A bundle of six motor cables (4 to 8 mm), an 8 mm air hose and a 5 mm lead runs through a robot's hollow forearm, which turns up to 300° each way round it. Something has to keep the bundle off the rough iron inside.

Needs, measured from the front end of the holding grommet:
- A rubber grommet at the front grips this part over 15 mm, at 75 mm outside diameter.
- The forearm's rear end lies 689 mm back; its edge must not touch the cables.
- The forearm's bore is as cast and 80 mm at its narrowest.
- The part turns with the forearm. Cables slide and twist in it for years without grease.
- A slit rubber disc round the cables, 70.2 mm across, is pushed into this part's bore, 31 to 43 mm back, and holds them there.
- It goes in from the rear once the arm is built.
- 400 a year.

A plain pipe does all of this once its rear edge is rounded, so nothing needs a mould: polyethylene pipe is bought in lengths and sawn to 692 mm. From the grommet's front end it then reaches 3 mm past the forearm's rear edge, and the cables never meet iron.

HDPE is slippery against cable jackets and needs no grease. The grommet fixes the outside at 75 mm, which leaves 2.5 mm all round in the narrowest part of the casting and lets the pipe slide in from behind. A 3 mm wall keeps it round over its free length and leaves a 69 mm bore, which squeezes the rubber disc by 1.2 mm; behind the disc the eight lines can lie loosely and twist. There are no holes or steps for a cable to catch on. But the saw leaves a sharp inner edge at the rear, just where the cables bend in and twist, and in years it could cut their jackets. So that edge is rounded to a radius of 1.5 mm, half the wall, and the pipe goes in with its square end first.

The part in OpenSCAD (millimetres):

```openscad
// Tube liner. It keeps the twisting harness off the tube's cored bore.
//
// It lies along x with its middle at the origin; the grommet's front end is at x = 346.

$fn = 96;

LINER_D = 75;
LINER_WALL = 3;
LINER_LENGTH = 692;
REAR_EDGE_R = 1.5;  // the cables bend in over this edge

inside = LINER_D / 2 - LINER_WALL;
outside = LINER_D / 2;
end = LINER_LENGTH / 2;

// The wall's section (radius, height), with the rear inner edge rounded.
module section() {
    steps = $fn / 4;
    polygon([
        for (k = [0 : steps])
            let (a = 180 + 90 * k / steps)
            [inside + REAR_EDGE_R * (1 + cos(a)), -end + REAR_EDGE_R * (1 + sin(a))],
        [outside, -end],
        [outside, end],
        [inside, end]
    ]);
}

module liner() {
    rotate([90, 0, 90])
        rotate_extrude()
            section();
}

liner();
```
